A hollow rubber ridge stands beside a vehicle's controls and keeps loads off them. It needs something inside to be screwed to, which is this part. We fit four to a vehicle, 800 a year.

The hollow is 194 mm long and about 23 mm wide just above its floor, narrowing upward. The floor is 3 mm of rubber and lies on a 2 mm steel panel. Two M4 x 10 screws come up from below, 140 mm apart, symmetrical about the ridge's middle. The part is slid in from an open end before that end is closed, and can't be reached afterwards. A box dragged over the ridge may pull on it with 200 N.

Loose nuts would turn inside the closed ridge, so both threads belong in one steel strip that cannot rotate.

Each screw stands 5 mm above the rubber floor. A 4 mm strip uses nearly all of that and gives an M4 thread between five and six turns. S235 is ample for 200 N over two screws.

The strip is 170 mm long, 15 past each screw, and 14 wide, so it spreads the clamping over the soft floor and still slides in easily. The corners are rounded by 4 mm, so they do not catch or cut the rubber on the way. It is laser cut, tapped, and zinc plated, since nobody will see it again to notice rust.

CAD program (build123d, mm):

```python
"""Ridge strip. The nut strip inside a ridge"""

from build123d import *

RIDGE_SCREWS = 140
STRIP_L = 170
STRIP_W = 14
STRIP_T = 4
CUT = Mode.SUBTRACT


def grid(dx, dy, x=0, y=0):
    """The corners of a rectangle of holes, or its two ends."""
    return sorted({(x + i * dx / 2, y + j * dy / 2) for i in (-1, 1) for j in (-1, 1)})


def holes(points, d):
    """Round holes in a sketch."""
    with Locations(*points):
        Circle(d / 2, mode=CUT)


with BuildPart() as strip:
    with BuildSketch():
        RectangleRounded(STRIP_W, STRIP_L, 4)
        holes(grid(0, RIDGE_SCREWS), 4)  # tapped M4
    extrude(amount=STRIP_T)

result = strip.part
```
